In a hollow robot wrist, this gear takes rotation round a bend, with a peak torque of up to 210 N m. Zero is the point on its axis where the axis of a 36-tooth bevel gear crosses at 35°; that gear has a 55° pitch cone and teeth from 38 to 49.5 mm radius. At 85.45 mm the axis of a second ring, equal to this one, crosses at 110°, and the two must mesh. A slim bearing of 120 × 136 × 8 mm carries the ring at 12 to 20 mm. The housing round it is 130 mm wide, but up to 7 mm another gear leaves only 122 mm round the flat teeth. A hose needs a 52 mm way through the middle. Both meshes must be adjustable to small play; the 36-tooth gear has shims of its own. The wrist is greased; 600 rings are made a year.

The crossing angles set the teeth. Against a 55° cone at 35°, this ring's pitch cone becomes a flat face, and 36 / sin 55° = 43.95 gives 44 teeth. The far end has 48 teeth on a 55° cone, half of the 110° between two equal rings.

The peak torque puts 210 / 0.053 = 4.0 kN on the flat teeth, so they are of case-hardened 16MnCr5. The ring is turned from tube, its teeth are milled from both ends, and after hardening the bearing seat is ground and the teeth are lapped together with their mates.

A shoulder at 20.5 mm and a snap-ring groove on the other side hold the bearing. They leave 0.5 mm on each side for shims, which move the ring along its axis to set the play between the two rings. What closes that mesh opens the flat one, so the 36-tooth gear's own shims set the flat one afterwards. The bore is 94 mm at its narrowest, well clear of the hose.

The part in FreeCAD (millimetres):

```python
"""Transfer ring. Two of these mesh with each other and carry the rotation round the wrist's bend."""

import math
import FreeCAD as App
import Part
from FreeCAD import Vector

OBLIQUE, OBLIQUE_AT = 35, 70  # angle between the axes of this ring and the 36-tooth gear, and how far along that gear's axis from their crossing the middle between the two rings lies
TIGHT = 0.015  # on the radius of a pressed shaft
ORIGIN, AXIS = Vector(0, 0, 0), Vector(0, 0, 1)


def turned(profile):
    """Revolves a profile of (radius, z)."""
    points = [Vector(r, 0, z) for r, z in profile]
    return Part.Face(Part.makePolygon(points + points[:1])).revolve(ORIGIN, AXIS, 360)


PRESSURE_ANGLE = 20
BEVEL_PLAY = 0.003  # modules off each flank, as lapped and shimmed


class Bevel:
    """Straight bevel teeth between two radii, on a pitch cone with its apex on z. looks: 1 if they face +z, -1 if -z."""

    def __init__(self, teeth, cone, inner, outer, apex, looks=1, gap_at=0):
        self.teeth = teeth
        self.cone = cone
        self.inner = inner
        self.outer = outer
        self.apex = apex
        self.looks = looks
        self.gap_at = gap_at  # the first gap, in pitches from +x

    def spot(self, length, across, high):
        """A point of the gap on +x: length along the pitch cone, across and high in modules."""
        s, c = math.sin(math.radians(self.cone)), math.cos(math.radians(self.cone))
        module = 2 * length * s / self.teeth
        return Vector(length * s + high * module * c, across * module, self.apex + self.looks * (high * module * s - length * c))

    def flank(self, high):
        """Half the gap's width at that height, in modules."""
        alpha = math.radians(PRESSURE_ANGLE)
        bow = math.cos(math.radians(self.cone)) / (self.teeth * math.sin(alpha) * math.cos(alpha) ** 3)
        return math.pi / 4 + BEVEL_PLAY + high * math.tan(alpha) + bow * high * high

    def tip(self, r):
        """The blank's corner at that radius."""
        p = self.spot(1, 0, 1)
        return r, self.apex + (p.z - self.apex) * r / p.x

    def crest(self):
        return [self.tip(self.inner), self.tip(self.outer)]

    def span(self):
        return (self.inner - 0.5) / self.spot(1, 0, 1.2).x, (self.outer + 0.5) / self.spot(1, 0, -1.25).x


def bevel_teeth(part, gear):
    """Cuts the gaps from the part."""
    sections = []
    for length in gear.span():
        left, right = [[gear.spot(length, side * gear.flank(h), h) for h in (-1.25, 0, 1.2)] for side in (-1, 1)]
        right.reverse()
        if gear.cone == 90:
            flanks = [Part.makeLine(p[0], p[2]) for p in (left, right)]
        else:
            flanks = [Part.Arc(*p).toShape() for p in (left, right)]
        sections.append(Part.Wire([flanks[0], Part.makeLine(left[2], right[0]), flanks[1], Part.makeLine(right[2], left[0])]))
    gap = Part.makeLoft(sections, True, True)
    return part.cut([gap.rotated(ORIGIN, AXIS, 360 * (k + gear.gap_at) / gear.teeth) for k in range(gear.teeth)])


SLIM_BEARING = (120, 136, 8)
SHIM = 0.5
SNAP_RING = (117.6, 127, 2)
TRANSFER_AT = 12
MITRE = 90 - OBLIQUE
MITRE_APEX = OBLIQUE_AT / math.cos(math.radians(OBLIQUE))
CROWN_6_TEETH = Bevel(44, 90, 47, 59.5, 0, -1, 0.5)
TRANSFER_TEETH = Bevel(48, MITRE, 55, 64, MITRE_APEX, 1, 0.25)
TRANSFER_JOURNAL = SLIM_BEARING[0] / 2 + TIGHT
SNAP_AT = TRANSFER_AT - SHIM - SNAP_RING[2]
SNAP_GROOVE = [(TRANSFER_JOURNAL, SNAP_AT), (SNAP_RING[0] / 2, SNAP_AT), (SNAP_RING[0] / 2, SNAP_AT + SNAP_RING[2] + 0.1), (TRANSFER_JOURNAL, SNAP_AT + SNAP_RING[2] + 0.1)]
TRANSFER_RING = [*CROWN_6_TEETH.crest(), (CROWN_6_TEETH.outer, 6.5), (TRANSFER_JOURNAL, 7), *SNAP_GROOVE, (TRANSFER_JOURNAL, TRANSFER_AT + 8 + SHIM), (63, TRANSFER_AT + 8 + SHIM),
                 (63, 30), (TRANSFER_TEETH.outer, 32), *TRANSFER_TEETH.crest()[::-1], (TRANSFER_TEETH.inner, 39), (52, 35), (52, 14), (CROWN_6_TEETH.inner, 8)]
SEAM = -20.5  # degrees from +x, where a gap of the crown lies under a gap of the mitre teeth, so that the seam splits no tooth

piece = turned(TRANSFER_RING).rotated(ORIGIN, AXIS, SEAM)
for gear in (CROWN_6_TEETH, TRANSFER_TEETH):
    piece = bevel_teeth(piece, gear)

result = piece
Part.show(result)
```
